- Gearbox housing for a crawler's camera arm; also anchors its cable. 150 yearly.
- Datum: floor under the front axle; x back, z up.
- Bolts to the hull's tail at x 258: M5 at y ±34, z 40 and 60; 4 mm dowels at z 50.
- Arm shaft, 15 mm, along y at x 288, z 82.5: 28 × 7 bearings from y ±21, 30 × 7 seals from y ±30. Torque 37 N m.
- Worm along x at y 7, z 51: 26 × 8 bearings, outer faces at x 263 and 313; thrust 1.65 kN. It enters from the hull side.
- Worm's gearmotor, inside the hull: its flange sits on the face at x 258, with a 26 mm pilot 5 mm into the worm's bore and M3 at y −5, z 39 and y 19, z 63. The hull is open there from y −17.5 to 25.5, z 35 to 72.5.
- Worm wheel, 49.5 across, y 0 to 14; its hub and an angle sensor reach y −15.
- Cover on top at z 109: M3 at x 265, 288, 312, y ±22.7.
- Cable yoke on 8 mm pins at x 353, z 97, cheeks 40.4 apart, swinging from level to upright; 4.4 kN. Its web lies 10 mm from the hinge.
- The cable's 4 mm lead enters by an M8 gland at x 326, y −6.5, z 70, tilted 45° up toward the hinge, and runs on into the hull. The angle sensor's 2 mm lead goes from the gearbox into the hull too.
- Sewage, 5 m deep.

Two crossing shafts and a cable anchor meet here, so one milled block of 6061 keeps them true to each other.

A single 26 mm bore runs in from the hull face to x 313. Both worm bearings sit in it and are in line by nature, and its closed end takes the thrust. The wheel drops in from above through an open well with 0.75 mm round its rim; the shaft then slides through from the side. Below the well a narrower sump makes room for the bottom of the wheel only; its upper edges come closest to the rim, at 0.37 mm.

Two lugs, each 6 mm thick, carry the yoke. At 4.4 kN each pin bears 2,200 / (8 × 6) = 46 MPa. The lugs' rear and top faces lie 10 mm from the hinge, so they stop the yoke level and upright. The M5 screws sit in deep counterbores that leave 32 mm under their heads. Cord grooves seal the hull face and the top.

The model, in CadQuery:

```python
"""Pivot block."""

import cadquery as cq

X, Y, Z = cq.Vector(1, 0, 0), cq.Vector(0, 1, 0), cq.Vector(0, 0, 1)
SIDES = (-1, 1)  # left, right
PITCH = {1.6: 0.35, 2: 0.4, 2.5: 0.45, 3: 0.5, 4: 0.7, 5: 0.8, 6: 1}
CLEAR = {1.6: 1.8, 2: 2.4, 2.5: 2.9, 3: 3.4, 4: 4.5, 5: 5.5, 6: 6.6}
GROOVE = {1: (1.5, 0.75), 1.5: (2, 1.15)}  # width and depth for each size of sealing cord
BEARINGS = {"6001": (12, 28, 8), "6902": (15, 28, 7), "6802": (15, 24, 5), "6801": (12, 21, 5), "7000": (10, 26, 8), "6803": (17, 26, 5)}
LEAD = 0.4
TIGHT = 0.01
TAIL = 258
BODY_Y = 43
LIFT_X = 288
LIFT_Z = 82.5
WORM_M = 1.5
WORM_D = 18
WHEEL_Z = 30
WORM_Y = 7
WORM_CENTRES = (WORM_D + WORM_M * WHEEL_Z) / 2
WORM_END = 25
WORM_Z = LIFT_Z - WORM_CENTRES
GEARBOX_Y = 26
GEARBOX_TOP = 109
GEARBOX_REAR = 318
GEARBOX_LOW = 28
LIFT_BOSS = 18
SHAFT_BEARING = 21
LIFT_SEAL = (30, 7)
LIFT_SEAL_Y = 30
GEARBOX_SEAT, GEARBOX_SCREWS, GEARBOX_DOWELS = TAIL + 32, [(s * 34, z) for s in SIDES for z in (40, 60)], [(s * 34, 50) for s in SIDES]
CAP_SCREWS = [(x, s * 22.7) for x in (265, 288, 312) for s in SIDES]
FLANGE_SCREWS = [(s * 12, -s * 12) for s in SIDES]
WELL_L, WELL_Y, WELL_FLOOR, SUMP_L, SUMP_Y, SUMP_FLOOR = 25.5, (-16, 17), 66.5, 19.5, -3, 57  # room for the worm wheel
WIRE_WAY, SENSOR_WAY, GLAND_Y = (-8.5, 61.5), (-11.5, 69.5), -6.5
HINGE_X = 353
HINGE_Z = 97
HINGE_LUG = (14, 20)
LUG_LOW = 14
GLAND_BACK, GLAND_WAY = 27, cq.Vector(1, 0, 1).normalized()  # the gland aims at the hinge, halfway between its stops
GLAND_AT = cq.Vector(HINGE_X - GLAND_BACK, GLAND_Y, HINGE_Z - GLAND_BACK)
RAMP_TOP = GLAND_AT + cq.Vector(-7, -GLAND_Y, 7)
LUG_FLOOR = RAMP_TOP.z - 1
YOKE_WEB = 10


def drill(part, points, out, d, depth, lead=0.0):
    """Holes that open toward out, with a 45 degree lead-in."""
    for p in points:
        part = part.cut(cq.Solid.makeCylinder(d / 2, depth, cq.Vector(p), -out))
        if lead:
            part = part.cut(cq.Solid.makeCone(d / 2 + lead, d / 2, lead, cq.Vector(p), -out))
    return part


def tap_depths(d, screw_depth):
    """How deep the thread and its core hole go, for a screw that goes in so deep."""
    depth = round(screw_depth + 1.6 * PITCH[d], 1)
    return depth, round(depth + 1.7 * PITCH[d], 1)


def tap(part, points, out, d, screw_depth):
    """Blind threads."""
    for size, depth in zip((d, d - PITCH[d]), tap_depths(d, screw_depth)):
        part = drill(part, points, out, size, depth)
    return part


def outline(corners):
    """A flat face from (x, y, corner radius)."""
    points = [c[:2] for c in corners]
    shape = cq.Sketch().polygon(points + points[:1])
    for x, y, r in (c for c in corners if len(c) > 2 and c[2]):
        shape = shape.reset().vertices(cq.selectors.NearestToPointSelector((x, y, 0))).fillet(r)
    return shape.reset()


def pad(shape, plane, start, end):
    """Extrudes a flat shape between two levels of a plane."""
    return cq.Workplane(plane).workplane(offset=start).placeSketch(shape).extrude(end - start)


def panel(x0, x1, y0, y1, r=0):
    return outline([(x0, y0, r), (x1, y0, r), (x1, y1, r), (x0, y1, r)])


def groove(path, plane, level, cord):
    """The groove for a sealing cord along the rim of path, sunk into the face at that level."""
    width, depth = GROOVE[cord]
    inner = pad(path(-width / 2), plane, level - depth, level)
    return pad(path(width / 2), plane, level - depth, level).cut(inner)


SIDE_VIEW = cq.Plane(origin=(0, 0, 0), xDir=X, normal=-Y)  # draws (x, z); its levels are -y
BLOCK_FACE = cq.Plane(origin=(TAIL, 0, 0), xDir=-Y, normal=-X)
TOP_VIEW = cq.Plane.named("XY")


def tail_seal(grow=0.0):
    return panel(-28.5 - grow, 20.5 + grow, 32 - grow, 75.5 + grow, 9 + grow)


def well_outline(grow=0.0):
    return panel(LIFT_X - WELL_L - grow, LIFT_X + WELL_L + grow, WELL_Y[0] - grow, WELL_Y[1] + grow, 5.2 + grow)


def cap_seal(grow=0.0):
    return well_outline(2 + grow)


def make_pivot_block():
    """Worm gearbox of the lift, bolted to the body's tail, with the lugs of the tether's hinge."""
    heel, toe = (HINGE_X + YOKE_WEB, HINGE_Z - LUG_LOW), lambda x: (x, HINGE_Z - LUG_LOW - (HINGE_X + YOKE_WEB - x))
    block = outline([(TAIL, GEARBOX_LOW), (LIFT_X + LIFT_BOSS, GEARBOX_LOW, 4), (LIFT_X + LIFT_BOSS, LIFT_Z + LIFT_BOSS, LIFT_BOSS), (TAIL, LIFT_Z + LIFT_BOSS)])
    gearbox = outline([(TAIL, GEARBOX_LOW), toe(GEARBOX_REAR - 10), toe(GEARBOX_REAR), (GEARBOX_REAR, GEARBOX_TOP), (TAIL, GEARBOX_TOP)])
    lugs = outline([toe(GEARBOX_REAR), (*heel, 2), (heel[0], HINGE_Z + YOKE_WEB, YOKE_WEB + 1.5), (GEARBOX_REAR, HINGE_Z + YOKE_WEB)])
    ramp = cq.Plane(origin=RAMP_TOP, xDir=X - Z, normal=GLAND_WAY)
    part = (
        pad(block, SIDE_VIEW, -BODY_Y, BODY_Y)
        .union(pad(gearbox, SIDE_VIEW, -GEARBOX_Y, GEARBOX_Y))
        .union(pad(lugs, SIDE_VIEW, -HINGE_LUG[1], HINGE_LUG[1]))  # their flats stop the yoke level and upright
        .cut(pad(panel(GEARBOX_REAR, heel[0] + 10, -HINGE_LUG[0], HINGE_LUG[0], 5.2), TOP_VIEW, LUG_FLOOR, GEARBOX_TOP))
        .cut(pad(panel(0, 60, -HINGE_LUG[0], HINGE_LUG[0], 5.2), ramp, 0, 60))
    )
    for s in SIDES:
        part = drill(part, [(HINGE_X, s * HINGE_LUG[1], HINGE_Z)], Y * s, 8, HINGE_LUG[1] - HINGE_LUG[0], LEAD)
        part = drill(part, [(LIFT_X, s * BODY_Y, LIFT_Z)], Y * s, LIFT_SEAL[0], BODY_Y - LIFT_SEAL_Y, LEAD)
        part = drill(part, [(LIFT_X, s * LIFT_SEAL_Y, LIFT_Z)], Y * s, BEARINGS["6902"][1] - TIGHT, LIFT_SEAL_Y - SHAFT_BEARING, LEAD)
        part = drill(part, [(LIFT_X, s * BODY_Y, LIFT_Z)], Y * s, 24, 30)
    part = (
        part.cut(pad(well_outline(), TOP_VIEW, WELL_FLOOR, GEARBOX_TOP))
        .cut(pad(panel(LIFT_X - SUMP_L, LIFT_X + SUMP_L, SUMP_Y, WELL_Y[1], 5.2), TOP_VIEW, SUMP_FLOOR, WELL_FLOOR))
        .cut(groove(cap_seal, TOP_VIEW, GEARBOX_TOP, 1.5))
    )
    part = tap(part, [(x, y, GEARBOX_TOP) for x, y in CAP_SCREWS], Z, 3, 6)
    part = drill(part, [(TAIL, WORM_Y, WORM_Z)], -X, BEARINGS["7000"][1], LIFT_X + WORM_END - TAIL, LEAD)
    part = drill(part, [(TAIL, WORM_Y, WORM_Z)], -X, 20, LIFT_X + WORM_END + 1 - TAIL)
    part = drill(part, [(TAIL, *WIRE_WAY)], -X, 7, GEARBOX_REAR + 1 - TAIL)  # the tether's wires pass clear of the gears
    part = drill(part, [(TAIL, *SENSOR_WAY)], -X, 4, 7)
    part = drill(part, [GLAND_AT], GLAND_WAY, 8, 8)
    part = drill(part, [GLAND_AT], GLAND_WAY, 6.75, 13)
    part = part.cut(groove(tail_seal, BLOCK_FACE, 0, 1.5))
    part = tap(part, [(TAIL, WORM_Y - y, WORM_Z + z) for z, y in FLANGE_SCREWS], -X, 3, 5)
    part = drill(part, [(TAIL, y, z) for y, z in GEARBOX_DOWELS], -X, 4.1, 6, LEAD)
    part = drill(part, [(LIFT_X + LIFT_BOSS, y, z) for y, z in GEARBOX_SCREWS], X, 9.5, LIFT_X + LIFT_BOSS - GEARBOX_SEAT)
    part = drill(part, [(GEARBOX_SEAT, y, z) for y, z in GEARBOX_SCREWS], X, CLEAR[5], GEARBOX_SEAT - TAIL)
    return part


result = make_pivot_block()
```
